A robot's tray column stands on two steel uprights, welded to a 4 mm steel deck. Each upright needs a member behind its foot that carries the bending into the deck.
- Upright: 20 mm wide; its rear face is the datum.
- A cross member, 20 mm high, lies on the deck with its front face 86 mm behind the datum.
- The floor of a dish tub rests 20 mm above the deck.
- A 3 mm stiffening plate is welded along the outer side of upright and member, so these sides must be flush.
- Load: 85 N m at each upright's foot, tipping rearward.
- All of it is welded in one jig and coated together.
- 3,000 a year.

The deck cannot do this alone: a strip 100 mm wide and 4 mm thick would see 85 N m / 267 mm³ = 319 MPa, above the yield of mild steel. Depth is needed, and there are 20 mm of it under the tub.

Square tube, 20 x 20 mm with a 2 mm wall, uses all of that height. It has a section modulus of about 728 mm³, so it sees 117 MPa even if it takes the whole moment; that is half of the 235 MPa of S235. Its width matches the upright, which keeps the outer sides flush for the stiffening plate.

The piece is a plain length of 86 mm, sawn square at both ends so that it butts on upright and cross member. It needs no hole or bend. S235 welds readily to the deck, and the coating follows on the finished frame.

CAD program (CadQuery, mm):

```python
"""Foot rail, drawn on end: z = 0 butts on the upright's rear face, and +z points rearward, to the cross member.

UPRIGHT_X and CROSS_X are middles, counted rearward from the robot's drive axle.
"""

import cadquery as cq

UPRIGHT = (40, 20)
UPRIGHT_X = -196
UPRIGHT_REAR = UPRIGHT_X + UPRIGHT[0] / 2
RAIL, TUBE_WALL, TUBE_R = 20, 2, 3
CROSS_X = (-80, 95)


def grown(size, by):
    return size[0] + 2 * by, size[1] + 2 * by


FOOT_RAIL_L = CROSS_X[0] - RAIL / 2 - UPRIGHT_REAR
size = (RAIL, RAIL)
length = FOOT_RAIL_L

bore = (
    cq.Workplane("XY")
    .rect(*grown(size, -TUBE_WALL))
    .extrude(length)
    .edges("|Z")
    .fillet(TUBE_R - TUBE_WALL)
)
tube = (
    cq.Workplane("XY")
    .rect(*size)
    .extrude(length)
    .edges("|Z")
    .fillet(TUBE_R)
    .cut(bore)
)

result = tube
```
